Sixty times a year, a loose ring is needed between the rear of a hollow spindle and the A4 stainless nut that tightens a draw rod to 5 kN; it also centres the rod there and slides off by hand. From the spindle's rear face as datum, a 15 mm bore runs forwards, the rod's 11.97 mm stem ends in a shoulder 2 mm behind the face, and an M10 nut, 16 mm across flats, follows on the thread beyond it, in a dry space.

The nut must meet this ring before it meets the rod's shoulder, so the flange is 5 mm thick and leaves 3 mm in hand. It is 23 mm across and spreads 5 kN over about 217 mm² of the spindle's face, or 23 MPa.

A 15 mm nose, 5 mm long, enters the spindle's bore. It is turned to h9, 14.957 to 15.000 mm, so that it is never over the bore's nominal size. The hole is 12.2 mm, a stock drill size, which leaves 0.23 mm on the stem: enough to slide by hand, and close enough to centre the rod.

Under the nut, whose bearing face may be only 14.6 mm across, the pressure is up to 5,000 ÷ 39 mm² = 128 MPa. I choose 17-4PH because it is harder than the A4 nut that turns on it, which lowers the risk of galling. The ring is turned, drilled and parted from bar, then faced on its back, and its edges are broken by 0.3 mm for handling.

CAD program (OpenSCAD, mm):

```openscad
// Collar. z = 0 is the nose's front end, and z points rearwards;
// the spindle's rear face lies at z = NOSE_H.

$fn = 96;

BREAK = 0.3;
COLLAR_D = 23;
COLLAR_H = 10;
COLLAR_BORE = 12.2;
NOSE_D = 15;
NOSE_H = 5;

module collar() {
    bore_r = COLLAR_BORE / 2;
    nose_r = NOSE_D / 2;
    collar_r = COLLAR_D / 2;

    rotate_extrude()
        polygon([
            // nose
            [bore_r + BREAK, 0],
            [nose_r - BREAK, 0],
            [nose_r, BREAK],
            [nose_r, NOSE_H],
            // collar
            [collar_r - BREAK, NOSE_H],
            [collar_r, NOSE_H + BREAK],
            [collar_r, COLLAR_H - BREAK],
            [collar_r - BREAK, COLLAR_H],
            // bore
            [bore_r + BREAK, COLLAR_H],
            [bore_r, COLLAR_H - BREAK],
            [bore_r, BREAK]
        ]);
}

collar();
```
